Under a print head's box hangs a UV curing lamp, 62 mm wide, 34 high and 108 long, weighing 340 g, with two M3 threads in its top 26 mm apart across its width. Design what joins them: the lamp's top must sit 38 mm below the box, centred under two M3 nuts in the box's floor that are 74 mm apart. The box runs up and down at 0.8 m/s and may hit a rubber buffer, so allow 10 g on the lamp. The lamp has a fan and needs air round it. Indoors, 200 a year.

At 10 g the lamp pulls with 33 N, which is little, so one folded strip of sheet does the job. I use 1.52 mm 5052, which bends without cracking, cut by laser and powder coated.

The strip is 30 mm wide and shaped like a hat upside down: two ears under the box, two legs 50 mm apart over their outsides, and a web on the lamp. Each ear carries 16.5 N at 12 mm from its leg, or about 17 MPa, against some 190 that the sheet stands.

The lamp is screwed to the web first, from above, between the legs. Then the ears go up against the box. Their screws lie 37 mm from the middle and the lamp's side is at 31, so a key passes beside it and the lamp comes off with two screws. The front and back stay open for cooling air.

The part in CadQuery (millimetres):

```python
"""Lamp hanger."""

import cadquery as cq

SHEET = 1.52
CLEAR = {3: 3.4, 4: 4.5, 5: 5.5, 6: 6.6, 8: 9}
LAMP_DROP = 38
LAMP_HANGER = (50, 30)
LAMP_EARS = 74
LAMP_HOLES = 26

leg, ear, length = LAMP_HANGER[0] / 2, LAMP_EARS / 2 + 7, LAMP_HANGER[1]
hanger = (
    cq.Workplane("XZ")
    .polyline([
        (-ear, -SHEET), (-leg, -SHEET), (-leg, -LAMP_DROP),
        (leg, -LAMP_DROP), (leg, -SHEET), (ear, -SHEET),
        (ear, 0), (leg - SHEET, 0), (leg - SHEET, SHEET - LAMP_DROP),
        (SHEET - leg, SHEET - LAMP_DROP), (SHEET - leg, 0), (-ear, 0),
    ])
    .close()
    .extrude(length / 2, both=True)
)

# Inside of the bends, then outside
hanger = (
    hanger.edges("|Y")
    .filter(lambda e: abs(e.Center().x) < ear - 1 and -LAMP_DROP + 0.1 < e.Center().z < -0.1)
    .fillet(SHEET)
)
hanger = (
    hanger.edges("|Y")
    .filter(lambda e: abs(e.Center().x) < ear - 1 and not -LAMP_DROP + 0.1 < e.Center().z < -0.1)
    .fillet(2 * SHEET)
)

hanger = (
    hanger.copyWorkplane(cq.Workplane("XY"))
    .pushPoints([(side * across / 2, 0) for across in (LAMP_EARS, LAMP_HOLES) for side in (-1, 1)])
    .hole(CLEAR[3])
)

result = hanger
```
